- Joins a centrifuge's rotor plate to the motor shaft and keeps it true at 4,000 rpm.
- Datum: the base of the motor's cone, where it is 20 mm across. The cone has 40 degrees included and is under 14 mm high.
- A cross pin, 4 mm thick and 20 mm long, runs through the cone with its middle 4.2 mm above the datum. It carries the torque. The user can't see it while lowering the rotor.
- An M5 screw comes down from above into the cone, tightened to 2.5 N m, about 2,500 N of pull.
- The rotor plate is 5.5 mm thick, its underside 12 mm above the datum, with an 18 mm centre hole. Three M4 x 12 countersunk screws hold it, at 16 mm radius and 120 degrees apart, heads 0.2 mm below its top.
- Wiped with detergent or ethanol.
- 400 a year.

Cone, shoulder and boss must share one axis, so this is a turned part, in 7075-T6 for light weight and strong threads. The conical seat matches the motor's and is 14 mm deep, so the motor's cone can't bottom.

The body is 40 mm across and 12 mm high. Its boss, 17.98 mm, centres the plate and stands 3 mm above it for the M5 screw's head. That leaves 6.5 mm of metal between head and cone, with a 5.5 mm clearance hole.

Four slots cross the foot, 4.2 mm wide and 6.5 mm deep; the top of the pin lies at 6.2 mm. Funnels 8.4 mm wide lead into them. Out to the pin's ends, neighbouring funnels meet in ridges, so the pin slides into a slot from any angle and never holds the hub up.

The M4 holes run right through, and each screw gets 6.7 mm of thread, about 1.7 diameters. Slots and threads are milled after turning.

The part in OpenSCAD (millimetres):

```openscad
// Hub. Origin: the middle of the foot.

$fn = 96;
eps = 0.01;

EDGE = 0.3;  // broken edges
YOKE_T = 5.5;
SCREWS = 3;  // M4 x 12, down through the rotor plate
SCREW_R = 16;
SCREW_START = 30;
SCREW_D = 4;
HUB_D = 40;
HUB_H = 12;
BOSS_D = 18;
BOSS_H = 3;
BOSS_ROUND = 1;
BOSS_PLAY = 0.02;
BOLT_HOLE = 5.5;  // for the centrifuge's M5 rotor screw
CONE_D = 20;  // seat for the motor's cone, across at the foot
CONE_DEPTH = 14;
CONE_ANGLE = 20;  // half angle, at which the seat lets go dry
DRIVES = 4;  // slots for the motor shaft's 4 x 20 cross pin, 4.2 above the foot
DRIVE_W = 4.2;
DRIVE_L = 24;
DRIVE_DEPTH = 6.5;
FUNNEL_W = 8.4;  // their mouths meet in ridges, so the pin finds a slot from any angle
FUNNEL_L = 26;
FUNNEL_ANGLE = 30;
FUNNEL_DEPTH = (FUNNEL_W - DRIVE_W) / 2 / tan(FUNNEL_ANGLE);
HUB_TOP = HUB_H + YOKE_T + BOSS_H;

// Radius of the motor's cone, above the hub's foot.
function cone_r(height) = CONE_D / 2 - height * tan(CONE_ANGLE);

boss_r = (BOSS_D - BOSS_PLAY) / 2;

module section() {
    polygon(concat(
        [
            [cone_r(0), 0],
            [HUB_D / 2 - EDGE, 0],
            [HUB_D / 2, EDGE],
            [HUB_D / 2, HUB_H - EDGE],
            [HUB_D / 2 - EDGE, HUB_H],
            [boss_r, HUB_H]
        ],
        [for (a = [0 : 5 : 90])
            [boss_r - BOSS_ROUND + BOSS_ROUND * cos(a), HUB_TOP - BOSS_ROUND + BOSS_ROUND * sin(a)]],
        [
            [BOLT_HOLE / 2 + EDGE, HUB_TOP],
            [BOLT_HOLE / 2, HUB_TOP - EDGE],
            [BOLT_HOLE / 2, CONE_DEPTH],
            [cone_r(CONE_DEPTH), CONE_DEPTH]
        ]
    ));
}

module drive_slot() {
    hull()
        for (side = [-1, 1])
            translate([side * (DRIVE_L - DRIVE_W) / 2, 0, -eps])
                cylinder(d = DRIVE_W, h = DRIVE_DEPTH + eps);
}

// The taper runs on by eps at both ends.
module funnel() {
    flare = eps * tan(FUNNEL_ANGLE);
    hull()
        for (side = [-1, 1])
            translate([side * (FUNNEL_L - FUNNEL_W) / 2, 0, -eps])
                cylinder(r1 = FUNNEL_W / 2 + flare, r2 = DRIVE_W / 2 - flare, h = FUNNEL_DEPTH + 2 * eps);
}

difference() {
    rotate_extrude() section();
    for (i = [0 : DRIVES - 1])
        rotate([0, 0, i * 180 / DRIVES]) {
            drive_slot();
            funnel();
        }
    for (i = [0 : SCREWS - 1])
        rotate([0, 0, SCREW_START + i * 360 / SCREWS])
            translate([SCREW_R, 0, -eps])
                cylinder(d = SCREW_D, h = HUB_H + 2 * eps);
}
```
